- Clamps a tap's valve into its body and carries a decorative shroud.
- Datum: the valve's shoulder z = 0, valve axis; mm.
- Valve: Ø34.9 below the shoulder; neck Ø25.2 up to z = 9.9.
- Body: internal thread M40 × 1.5 from z = −8.6 up to its top face at z = 1.9.
- Shroud: stands on that face, with internal thread M38 × 1 from z = 1.9 to 6.9. Above the thread its inside is a dome of radius 19.3 about z = 2.9. It goes on last, from above.
- Must be tightened and released with a spanner from above.
- Clamp: 1.5 kN on a plastic shoulder.
- Nothing higher than z = 12, where the lever moves.
- Humid, with hot metal round it.
- 50,000 a year.

Only 1.9 mm of the body's thread lies above the shoulder, too little to hold a clamp. So the nut has a sleeve that reaches 6 mm down round the valve, and the M40 thread is 7.5 mm long in all. The sleeve's bore is Ø35.5. Under the thread's root about 154 mm² remains, so 1.5 kN gives 10 MPa.

Free-cutting brass tube suits this shape. The seat, bores and both threads are turned in one chucking, which keeps the seat square to the thread, and then the hexagon is milled.

A relief of Ø36.6 separates the M40 thread from the M38 collar and lets the tools run out. The hexagon is 30 mm across flats and 4.2 mm high. Its corners, at Ø34.6, pass through the shroud's thread and clear the dome by about 0.3 mm. The Ø26 bore leaves 0.4 mm round the valve's neck and 2 mm of wall at the flats.

The part in CadQuery (millimetres):

```python
"""Cartridge nut."""

import math

import cadquery as cq

NUT_THREAD = 40
NUT_BORE, NUT_SLEEVE_BORE, NUT_SLEEVE_H, NUT_THREAD_H = 26, 35.5, 6, 1.5
NUT_NECK_D, NUT_COLLAR_Z, NUT_FLATS, NUT_FLATS_Z, NUT_H = 36.6, 3.5, 30, 6.6, 10.8
SHROUD_THREAD = 38
NUT_OUTLINE = [(NUT_THREAD - 2, -NUT_SLEEVE_H), (NUT_THREAD, 1 - NUT_SLEEVE_H), (NUT_THREAD, NUT_THREAD_H), (NUT_NECK_D, NUT_THREAD_H), (NUT_NECK_D, NUT_COLLAR_Z),
               (SHROUD_THREAD, NUT_COLLAR_Z), (SHROUD_THREAD, NUT_FLATS_Z - 0.7), (NUT_NECK_D, NUT_FLATS_Z)]  # (diameter, height)


def profile(*points):
    """A half section through (radius, height) points, to revolve about Z."""
    return cq.Workplane("XZ").polyline(points).close()


sleeve = NUT_SLEEVE_BORE / 2
nut = profile(
    (NUT_BORE / 2, 0), (sleeve, 0), (sleeve, -NUT_SLEEVE_H), *[(d / 2, z) for d, z in NUT_OUTLINE], (NUT_BORE / 2, NUT_FLATS_Z)
).revolve(360, (0, 0, 0), (0, 1, 0))
flats = (
    cq.Workplane("XY", origin=(0, 0, NUT_FLATS_Z))
    .polygon(6, NUT_FLATS / math.cos(math.pi / 6))
    .circle(NUT_BORE / 2)
    .extrude(NUT_H - NUT_FLATS_Z)
)

result = nut.union(flats)
```
